Each jaw of a sack gripper is shut by two arms, which carry the closing force from a link into the jaw's sheet. Design the arm. The datum is the jaw's hinge axis with the jaw shut; x points outward, z up.

- Hinge: a steel sleeve, 31.9 mm outside, to be fixed in the arm.
- Link pin: 16 mm, at x −22.8, z 85.0. The link pushes outward with 1.9 kN to shut the jaw. If one jaw jams alone while opening, its two links take the force of all four, and each pulls with 4.1 kN, which makes 343 N m about the hinge.
- Jaw: 4 mm sheet. Its outer face starts at x 20, z −27 and runs 96 mm down and outward at 70° to the horizontal, then bends 45° inward with a 6 mm inner radius. The upper part may be slotted from its top edge, to within 12 mm of the bend.
- A 60 × 3 mm strip will close the inside of that bend between the two arms.
- Links move on both sides, 11 mm apart face to face.
- 800 a year.

A flat arm fits between the links, so it is laser-cut from 10 mm S355 plate, leaving 0.5 mm each side. Round the 32 mm sleeve hole the outline has a 24 mm radius. The two 8 mm strips beside the hole carry 343 N m at about 127 MPa, even without the sleeve's help, and S355 yields at 355 MPa. The tail ends in a 16 mm radius round the link pin's hole, which is drilled and reamed after welding, true to the hinge.

The arm sits in a slot 84 mm long in the jaw's upper part, so it can be welded on both faces of the sheet. Then it runs on inside the jaw, round the bend and 36 mm along the lower part. There it meets the strip, and the closed box spreads the torque along the jaw. A cut corner clears the bend's radius and vents that box.

CAD program (CadQuery, mm):

```python
"""Lever, drawn flat: the hinge axis is z, x points outward, and y is the brief's z."""

from math import acos, atan2, cos, degrees, hypot, radians, sin
import cadquery as cq

SLEEVE_D = 32
SHEET, SHEET_R = 4, 6  # the jaw's sheet, and its inside bend radius
JAW_TOP, JAW_LEAN = (20, -27), 20  # upper edge of the jaw, from its hinge
JAW_BACK = 96
JAW_BENDS = (45, 40)
LEVER_T = 10
LEVER_R = 24
LEVER_FOOT = 84
TAIL = 88
TAIL_ANGLE = 105
LEVER_KNEE, LEVER_TOE = 20, 36  # inside the jaw the lever runs on round the first bend: its depth there, and its reach down the flank
LINK_R = 16
LINK_PIN_D = 16


def polar(r, angle):
    return r * cos(radians(angle)), r * sin(radians(angle))


def ahead(point, length, angle):
    return tuple(a + b for a, b in zip(point, polar(length, angle)))


def belt(*circles):
    """The outline drawn tight round circles (x, y, r), counter-clockwise; r = 0 is a corner."""
    spans = []
    for (x0, y0, r0), (x1, y1, r1) in zip(circles, circles[1:] + circles[:1]):
        normal = degrees(atan2(y1 - y0, x1 - x0) - acos((r0 - r1) / hypot(x1 - x0, y1 - y0)))
        spans.append((ahead((x0, y0), r0, normal), ahead((x1, y1), r1, normal), normal))
    outline = cq.Workplane("XY").moveTo(*spans[-1][1])
    for (x, y, r), before, after in zip(circles, spans[-1:] + spans, spans):
        if r:
            outline = outline.threePointArc(ahead((x, y), r, before[2] + (after[2] - before[2]) % 360 / 2), after[0])
        outline = outline.lineTo(*after[1])
    return outline.close()


BACK_WAY = JAW_LEAN - 90
FLANK_WAY = BACK_WAY - JAW_BENDS[0]
FIRST_BEND = ahead(ahead(JAW_TOP, JAW_BACK, BACK_WAY), SHEET + SHEET_R, BACK_WAY - 90)  # centre of the bend
KNEE_WAY = BACK_WAY - JAW_BENDS[0] / 2
KNEE = ahead(FIRST_BEND, SHEET_R / cos(radians(JAW_BENDS[0] / 2)), KNEE_WAY + 90)  # where the inner faces of back and flank would meet
LEVER_INSIDE = ahead(KNEE, LEVER_KNEE, KNEE_WAY - 90)
TAIL_AT = polar(TAIL, TAIL_ANGLE)

snipe, ramp = 8, 7
heel, toe = ahead(JAW_TOP, LEVER_FOOT, BACK_WAY), ahead(KNEE, LEVER_TOE, FLANK_WAY)
corners = [LEVER_INSIDE, ahead(ahead(toe, -ramp, FLANK_WAY), ramp, FLANK_WAY - 90), toe, ahead(KNEE, snipe, FLANK_WAY), ahead(KNEE, -snipe, BACK_WAY),
           ahead(heel, SHEET, BACK_WAY - 90), ahead(heel, 8, BACK_WAY + 90), polar(LEVER_R, JAW_LEAN)]
lever = (
    belt((*TAIL_AT, LINK_R), (0, 0, LEVER_R), *[(x, y, 0) for x, y in corners])
    .extrude(LEVER_T)
    .faces(">Z")
    .workplane(origin=(0, 0, 0))
    .hole(SLEEVE_D)
    .pushPoints([TAIL_AT])
    .hole(LINK_PIN_D)
)

result = lever
```
